Between the robot's lower side skirt and the hood above it there is a 5 mm gap, and we want it closed with a neat dark line. Both panels are 2 mm painted sheet with their outer faces flush. Taking the rear panel's outer face as zero, the gap to fill runs forward from 3.5 mm, just ahead of the straight trim along the rear panel, to 286 mm.

The skirt comes off for service while the hood stays, so the filler must leave with the skirt and not catch on the hood. The frame's posts stand 5 mm behind the panels' outer face. No load but cleaning and the odd knock. There is one on each side, 40 a year.

At 40 a year I want a length of trim cut to size, not a moulded part. It is black ABS, sawn to 282.5 mm.

The section is a strip with a tongue. The strip is 5 mm wide, fills the gap and lies flush with the panels. The tongue starts 2 mm behind the outer face, so it slips behind the skirt's sheet and gives a 7 mm wide band for glue. Only the skirt is bonded; the hood's edge just meets the strip, and the skirt pulls straight off sideways.

The tongue is 1.5 mm thick, which makes the trim 3.5 mm deep and leaves 1.5 mm to the posts. The ends are plain square cuts.

The part in CadQuery (millimetres):

```python
"""Side seam.

x runs down from the hood's lower edge, y inward from the panels' outer face, and z along the strip.
z = 0 is the middle of its length, 144.75 mm forward of the rear panel's outer face.
"""

import cadquery as cq

HALF = 225  # half the body's width
PANEL = 2
INSIDE = HALF - PANEL
SEAM = 5
SKIRT_TOP = 234
SKIRT_FRONT = 455
HOOD_LOW, HOOD_FRONT = SKIRT_TOP + SEAM, 281
SIDE_REAR = HOOD_FRONT + SEAM
OPENING = 362  # rear edge of the scanner opening
LID_PLAY = 1.5  # play under the lid on top of the hood; only the upright seam's length uses it
DECK_Z = 833

TRIM = [(0, 0), (SEAM, 0), (SEAM, PANEL), (12, PANEL), (12, 3.5), (0, 3.5)]  # its tongue is bonded behind a panel
TRIM_DEPTH = TRIM[-1][1]
SEAMS = {"Rear seam": (-INSIDE, INSIDE), "Side seam": (TRIM_DEPTH, SIDE_REAR), "Upright seam": (HOOD_LOW, DECK_Z - PANEL - LID_PLAY),
         "Short seam": (SIDE_REAR, OPENING), "Ledge seam": (OPENING, SKIRT_FRONT)}  # where each begins and ends


def seam_length(name):
    return SEAMS[name][1] - SEAMS[name][0]


length = seam_length("Side seam")

strip = cq.Workplane("XY").polyline(TRIM).close().extrude(length / 2, both=True)

result = strip
```
